A wheeled robot's tub, 268 mm long and 252 wide, needs a lid that also carries its computer box and camera posts. Positions run back from the middle of the front edge.

- Support: end-wall flanges, and side ledges whose inner edges lie at ±114.
- M4 threads in the end walls: 9.5 back at ±45 and ±107; 258.5 back at ±28 and ±80. The walls are welded in and may sit 0.4 off.
- Camera posts: 16 back at ±89, each held by an M5 screw from below through a yoke that takes their bending.
- Computer box: M4 screws from above, 81 and 225 back at ±107. The front pair reaches threads in the yoke; under the rear pair there is nothing, and no hand gets there.
- Leads: grommets for a 20 mm hole, 180 back at ±92.
- Load: 40 N from box and payload, or about 100 N from the box alone when a van knocks it.
- Dry indoor use with hard knocks; 200 a year.

With support along all four edges, and the box's screws only 7 mm inboard of the side ledges, a load that presses down hardly bends the sheet. The ledges can't hold it down, so when the van throws the box up, only the end screws do. The 100 N then bends the plate with 3 N m at most, which is 50 MPa across its width against DC01's yield of at least 140; it lifts by less than 3 mm and springs back. A flat plate of 1.2 mm DC01 is enough: laser-cut, with no folds, and powder coated against scratches and rust. Its outline matches the tub, with 1 mm corner radii.

The holes do the rest of the work. The eight edge holes are 5 mm for M4, so that 0.5 mm of play each way covers the welded walls' scatter. The post holes are 5.5 mm and the front box holes 4.5 mm, plain clearance, because post and yoke have the threads. The rear box holes are 5.4 mm and take self-clinching M4 nuts, since nobody can hold a loose nut there. Two 20 mm holes seat the grommets.

The model, in FreeCAD:

```python
"""Deck. The origin lies on its underside, 40 mm behind the middle of the front edge; x runs back and z up."""

import FreeCAD as App
import Part
from FreeCAD import Vector

SIDES = (-1, 1)  # left, right
SHEET = 1.2  # chassis and brackets
CLEAR = {3: 3.4, 4: 4.5, 5: 5.5, 6: 6.6}  # clearance holes, ISO 273
CLINCH = {3: (4.2, 6.3, 1.5), 4: (5.4, 7.9, 2), 6: (8.7, 11, 4)}  # self-clinching nuts: hole, body, height
FRONT, REAR, HALF = -40, 228, 126
DECK_EDGE, DECK_HOLE = 9.5, 5  # deck screws from the end faces, and their holes, wide for the welded walls
FRONT_DECK_SCREWS = (-107, -45, 45, 107)
REAR_DECK_SCREWS = (-80, -28, 28, 80)
DECK_SCREWS = [(FRONT + DECK_EDGE, y) for y in FRONT_DECK_SCREWS] + [(REAR - DECK_EDGE, y) for y in REAR_DECK_SCREWS]
GROMMETS = [(140, side * 92) for side in SIDES]
GROMMET_HOLE = 20
BOX_X = (27, 199)
BOX_MID = sum(BOX_X) / 2
BOX_SCREWS = [(BOX_MID + a * 72, b * 107) for a in SIDES for b in SIDES]
POST_X = -24
POST_Y = 89
YOKE_SCREWS = BOX_SCREWS[:2]


def holes(points, diameter):
    return [Part.makeCylinder(diameter / 2, SHEET + 2, Vector(x, y, -1)) for x, y in points]


deck = Part.makeBox(REAR - FRONT, 2 * HALF, SHEET, Vector(FRONT, -HALF, 0))
deck = deck.makeFillet(1, [e for e in deck.Edges if abs(e.Length - SHEET) < 1e-6])
deck = deck.cut(
    holes(DECK_SCREWS, DECK_HOLE)
    + holes([(POST_X, side * POST_Y) for side in SIDES], CLEAR[5])
    + holes(YOKE_SCREWS, CLEAR[4])
    + holes(BOX_SCREWS[2:], CLINCH[4][0])
    + holes(GROMMETS, GROMMET_HOLE)
)

result = deck
Part.show(result)
```
